Design the side port of a sealed ceramic capsule. Gas is pumped out and filled through it; afterwards it must be closed for good and serve as the terminal for the control lead.

Distances are from the capsule's axis. The alumina wall runs from 19 to 21.3 mm where the port passes, through a radial hole of 2.9 mm, and the joint is brazed. A nickel wire of 0.6 mm comes from inside and ends at 30.9 mm; the port must connect to it. During assembly the wire is fed in from the inner end at a slant of 5°. At the port's height, rubber inside reaches out to 18.1 mm and must not be overheated.

Fitters solder a 1.5 mm² lead to the terminal and may tug it sideways with 20 N. Nothing may reach beyond 40 mm. Quantity: 20,000 a year.

Kovar expands much like alumina, so the brazed joint survives cooling. The part is cut from drawn tube, 2.8 mm outside with a 0.5 mm wall, and runs from the wall's inner face at 19 mm to 35.5 mm.

The 1.8 mm bore is set by the feeding: the wire enters 11.9 mm deep at 5° and needs 11.9 × tan 5° + 0.6 = 1.64 mm.

The tube stays open until the gas is in. Then its last 5 mm are pinched on the wire to a tab about 4.1 mm wide and 1 mm thick, and resistance welded right across. This is more than 12 mm from the rubber. A 2 mm hole, centred 2 mm from the tip, takes the lead. Between the hole and the wire's end, 1.6 mm of solid flat remains for the seal.

The tug acts 12.2 mm from the ceramic: 20 × 12.2 / 1.79 mm³ = 136 MPa, about half of annealed Kovar's yield.

The model, in build123d:

```python
"""Gate tube. Along x from the tab's tip. It stays open until the capsule is filled; then it is pinched on the wire, welded right across and pierced."""

from math import pi
from build123d import *

BORE_D = 38
GATE_REACH = 35.5
TUBE_D, TUBE_WALL = 2.8, 0.5  # the tab is a little wider, as a pressed tube spreads
TAB_L, TAB_HOLE_D, TAB_HOLE_AT = 5, 2, 2
TAB_SEAM = 0.05
PINCH_AT = 4.6
TUBE_L = GATE_REACH - BORE_D / 2
WIRE_D = 0.6
UP = (Align.CENTER, Align.CENTER, Align.MIN)

width, taper = pi * (TUBE_D - TUBE_WALL) / 2 + TUBE_WALL, 1.2 * TUBE_D
with BuildPart() as part:
    with BuildSketch(Plane.YZ):
        SlotOverall(width, 2 * TUBE_WALL)
    extrude(amount=TAB_L)
    with Locations(Plane.YZ.offset(TAB_HOLE_AT + TAB_HOLE_D / 2)):  # the wall swells over the wire
        Cone(TUBE_WALL - 0.1, TUBE_D / 2 - 0.1, TAB_L + taper - TAB_HOLE_AT - TAB_HOLE_D / 2, align=UP)
    for wall, thickness, mode in ((0, 2 * TUBE_WALL, Mode.ADD), (TUBE_WALL, TAB_SEAM, Mode.SUBTRACT)):  # outside, then bore
        with BuildSketch(Plane.YZ.offset(TAB_L)):
            SlotOverall(width - 2 * wall, thickness)
        with BuildSketch(Plane.YZ.offset(TAB_L + taper)) as mouth:
            Circle(TUBE_D / 2 - wall)
        loft(mode=mode)
        extrude(mouth.sketch, amount=TUBE_L - TAB_L - taper, mode=mode)
    with Locations(Plane.YZ.offset(PINCH_AT)):
        Cylinder(WIRE_D / 2, taper, align=UP, mode=Mode.SUBTRACT)
    with Locations((TAB_HOLE_AT, 0)):
        Hole(TAB_HOLE_D / 2)

result = part.part
```
